- Fixed horizontal tail of a 29 g aeroplane without an elevator, flying at 5 m/s.
- Trim: about 15% of its area must stand 4° up at the rear, and the owner must be able to bend it further with fingers.
- Datum: middle of the front edge, at the underside; x aft, z up.
- Below: the belly's seat, 22 wide at the front and 11 at x 37, with sockets for 4 mm pegs, 3 deep, at x 6.5 and 31.5.
- Ahead: the fuselage's spine ends at x 0, 22 wide and 7 high.
- Above: a fin of 2 mm sheet stands on the centreline as far as x 28. Its lower edge is at z 2.9 in front and 3.9 behind, and it needs side support.
- Span up to 190.
- 50,000 a year, with no knife work after moulding.

I mould it in expanded polypropylene beads of 35 g a litre, because sheet could give neither the pegs nor the support for the fin.

The surface is 174 mm across and about 50 mm deep, only 3.6 mm thick at most, and still 3.1 mm at its rear edge so that the beads fill. The tips curl up about 7 mm. Along the middle a ridge nearly 8 mm high continues the fuselage's spine, and the fin's slot is sunk in it, which gives the sheet 3.5 to 5 mm of side support.

For trim, two tabs from 18 to 66 mm out are moulded 4° up. Each hangs on a thinned line 1.6 mm thick and 1.2 mm wide, which fingers can crease. Slits of 1.2 mm free both ends of a tab, so it bends along that line alone. They are moulded, so no knife is needed. The mould parts along the curved underside and under the raised tabs.

The part in CadQuery (millimetres):

```python
"""Tailplane."""

import math
import cadquery as cq

DRAFT, SHUT_OFF = 2, 3.5  # foam moulds; the steeper one in windows, where the halves meet
LAP = 1.5  # lofts run this far past the face that trims them
LOBED = [(1, 0), (0.98, 0.2), (0.915, 0.4), (0.77, 0.56), (0.62, 0.68), (0.52, 0.86), (0.29, 0.98), (0, 1)]
RIDGE = [(1, 0), (0.9, 0.3), (0.77, 0.5), (0.62, 0.64), (0.46, 0.77), (0.3, 0.89), (0.15, 0.975), (0, 1)]
PEG_D = 4
PEG_H = 3
PEG_TAPER = 0.45
TAIL_AT, TAIL_INCIDENCE = (209.5, 0, -3.5), 2
TAIL_ROWS = [(0, 0.4, 50.2, 3.6, 3.1, 1), (12, 0.4, 50.2, 3.6, 3.1, 1), (30, 1.4, 49.4, 3.5, 3.1, 1), (45, 2.8, 48.6, 3.5, 3.1, 1), (58, 5.4, 47.8, 3.5, 3.1, 1),
             (70, 9.8, 46.8, 3.4, 3.1, 1), (78, 17, 46, 3.4, 3.1, 1), (83.5, 27.5, 45.2, 3.3, 3.1, 1), (87, 38.5, 43.8, 3.2, 3.1, 1)]  # 3 thick at least
TAIL_FOIL = [(0, 0.4), (0.015, 0.68), (0.06, 0.9), (0.16, 0.985), (0.32, 1), (0.45, 1), (0.6, 0.98), (0.8, 0.7), (1, 0)]
TAIL_CURL = [(12, 0), (30, 1.1), (57, 3.4), (77, 5.7), (95, 8.4)]  # y, rise of the underside
RIDGE_ROWS = [(0, 12.4, -0.8, 7.7, 0), (25, 11.4, -0.8, 7.5, 0), (50.8, 10.6, -0.8, 7.8, 0)]
TRIM_TAB, TAB_ANGLE, TAB_T = (36, 18, 66), 4, 3.2  # x of the hinge, y from, y to
TAB_HINGE_W, TAB_HINGE_T = 1.2, 1.6
TAB_SLIT = 1.2  # moulded, in place of a knife cut
TAIL_PEGS_X = (6.5, 31.5)
FIN_T = 2
FIN_ROOT = [(175, 7), (200, -0.6), (237.6, -0.6)]  # in the slot
RUDDER_LEAN = 11
TAIL = cq.Location(TAIL_AT) * cq.Location((0, 0, 0), (0, 1, 0), TAIL_INCIDENCE)


def even(rows, count):
    """Rows at even steps, on curves that pass through the given ones and never overshoot them."""
    steps = [math.hypot(b[0] - a[0], 2 * max(abs(v - u) for u, v in zip(a[1:], b[1:]))) ** 0.7 for a, b in zip(rows, rows[1:])]
    rates = [[(v - u) / h for u, v in zip(a, b)] for a, b, h in zip(rows, rows[1:], steps)]
    slopes = [rates[0], *([2 * p * q / (p + q) if p * q > 0 else 0 for p, q in zip(a, b)] for a, b in zip(rates, rates[1:])), rates[-1]]
    out = []
    for i in range(count):
        s, k = i * sum(steps) / (count - 1), 0
        while k < len(steps) - 1 and s > steps[k]:
            s, k = s - steps[k], k + 1
        t, h = s / steps[k], steps[k]
        out.append([(1 + 2 * t) * (1 - t) ** 2 * a + t * (1 - t) ** 2 * h * p + t * t * (3 - 2 * t) * b + t * t * (t - 1) * h * q
                    for a, b, p, q in zip(rows[k], rows[k + 1], slopes[k], slopes[k + 1])])
    return out


def tip_to_tip(rows, count):
    """The rows of a right half, with those of the left before them."""
    right = even(rows, count)
    return [(-row[0], *row[1:]) for row in right[:0:-1]] + right


def closed(curve, *corners):
    """A section: a smooth curve through points, closed by straight lines over the corners."""
    ends = [cq.Vector(p) for p in (curve[-1], *corners, curve[0])]
    smooth = cq.Edge.makeSpline([cq.Vector(p) for p in curve], parameters=list(range(len(curve))))
    return cq.Wire.assembleEdges([smooth, *(cq.Edge.makeLine(a, b) for a, b in zip(ends, ends[1:]))])


def hull(rows, plain, count):
    """The ridge, through arched sections. Its end faces lean in by the draft."""
    sections = []
    for k, (x, half, base, crown, lobe) in enumerate(even(rows, count)):
        lean = math.tan(math.radians(DRAFT)) * (1 - 2 * k / (count - 1)) * abs(crown - base)
        shares = [(a + (c - a) * lobe, b + (d - b) * lobe) for (a, b), (c, d) in zip(plain, LOBED)]
        shares += [(-u, v) for u, v in shares[-2::-1]]
        sections.append(closed([(x + lean * v, half * u, base + (crown - base) * v) for u, v in shares]))
    return cq.Solid.makeLoft(sections)


def aerofoil(row, foil, under, heel=0.15):
    """The section of a wing or tailplane whose underside lies at that height. heel: how far its trailing face leans out at the foot."""
    y, nose, tail, thick, edge, sag = row
    crest = max(foil, key=lambda p: p[1])[0]
    top = [(nose + (tail - nose) * u, y, under + (edge + (thick - edge) * v ** sag if u > crest else thick * v)) for u, v in foil]
    return closed(top, (tail + heel, y, under - LAP), (nose - 0.15, y, under - LAP))


def peg(at, up):
    """A tapered locating peg that stands on a face at that point."""
    return cq.Solid.makeCone(PEG_D / 2 + PEG_TAPER, PEG_D / 2, PEG_H + LAP, cq.Vector(at) - cq.Vector(0, 0, up * LAP), cq.Vector(0, 0, up))


def fin_slot():
    side = (
        cq.Workplane("XZ")
        .polyline([*FIN_ROOT, (FIN_ROOT[-1][0] + 14 * math.tan(math.radians(RUDDER_LEAN)), 14), (FIN_ROOT[0][0] - 0.4, 14)])
        .close()
        .extrude(FIN_T, both=True)
    )
    front = (
        cq.Workplane("YZ")
        .polyline([(-FIN_T / 2, -1), (FIN_T / 2, -1), (FIN_T / 2 + 0.27, 14), (-FIN_T / 2 - 0.27, 14)])
        .close()
        .extrude(FIN_ROOT[-1][0] + 5)
    )
    return side.intersect(front)


def curl(y):
    """Height of the tailplane's underside."""
    return min(even(TAIL_CURL, 400), key=lambda r: abs(r[0] - y))[1]


def under_curl(x, z=0):
    """The section of all that lies under the tailplane's curved underside."""
    tip, high = TAIL_CURL[-1]
    left = [(-y, rise) for y, rise in reversed(TAIL_CURL)]
    return (
        cq.Workplane("YZ", origin=(x, 0, z))
        .moveTo(*TAIL_CURL[0])
        .spline(TAIL_CURL[1:], includeCurrent=True)
        .lineTo(tip + 30, high)
        .lineTo(tip + 30, -30)
        .lineTo(-tip - 30, -30)
        .lineTo(-tip - 30, high)
        .lineTo(-tip, high)
        .spline(left[1:], includeCurrent=True)
        .close()
    )


def curled():
    return under_curl(-30).extrude(110)


def raised():
    """The same, rising aft at the tabs' angle from the rear edge of their hinges."""
    slope = math.tan(math.radians(TAB_ANGLE))
    section = under_curl(TRIM_TAB[0] + TAB_HINGE_W - 5, -5 * slope).val()
    return cq.Workplane(obj=cq.Solid.extrudeLinear(section, [], cq.Vector(50, 0, 50 * slope)))


def at_tabs(x0, x1, more, draft):
    """A drafted block over each tab, from x0 to x1, which stands so much beyond the tab's ends at the underside."""
    _, inner, outer = TRIM_TAB
    sections = []
    for z in (-5, 15):
        near, far = (more + (z - curl(y)) * math.tan(math.radians(draft)) for y in (inner, outer))
        lean = (z - curl((inner + outer) / 2)) * math.tan(math.radians(draft)) / 2
        corners = [(x0 - lean, inner - near), (x1[0] + lean, inner - near), (x1[1] + lean, outer + far), (x0 - lean, outer + far)]
        sections.append(cq.Wire.makePolygon([cq.Vector(x, y, z) for x, y in corners], close=True))
    return cq.Workplane(obj=cq.Solid.makeLoft(sections, True)).mirror("XZ", union=True)


def under_tail():
    """All that lies under the tailplane and its raised tabs."""
    return at_tabs(TRIM_TAB[0], (75, 75), 0.1, -SHUT_OFF).intersect(raised()).union(curled())


def tail_skin():
    """Both halves and the ridge between them, with the fin's slot and the trim tabs."""
    x, inner, outer = TRIM_TAB
    edge = [min(even(TAIL_ROWS, 400), key=lambda r: abs(r[0] - y))[2] for y in (inner, outer)]
    tabs = at_tabs(x + TAB_HINGE_W, edge, 0, -DRAFT).intersect(raised().translate((0, 0, TAB_T)))
    # down to the hinges, and right through beside and behind them
    hinges = at_tabs(x - 3, (x + 3, x + 3), -0.3, -DRAFT).intersect(curled().translate((0, 0, TAB_HINGE_T)))
    notches = at_tabs(x, (60, 60), TAB_SLIT, DRAFT).cut(hinges)
    halves = cq.Solid.makeLoft([aerofoil(row, TAIL_FOIL, curl(abs(row[0]))) for row in tip_to_tip(TAIL_ROWS, 17)])
    return (
        cq.Workplane(obj=halves)
        .union(cq.Workplane(obj=hull(RIDGE_ROWS, RIDGE, 3)))
        .cut(cq.Workplane(obj=fin_slot().val().moved(TAIL.inverse)))
        .cut(notches)
        .union(tabs)
    )


tailplane = tail_skin().cut(under_tail())
for peg_x in TAIL_PEGS_X:
    tailplane = tailplane.union(cq.Workplane(obj=peg((peg_x, 0, 0), -1)))

result = tailplane
```
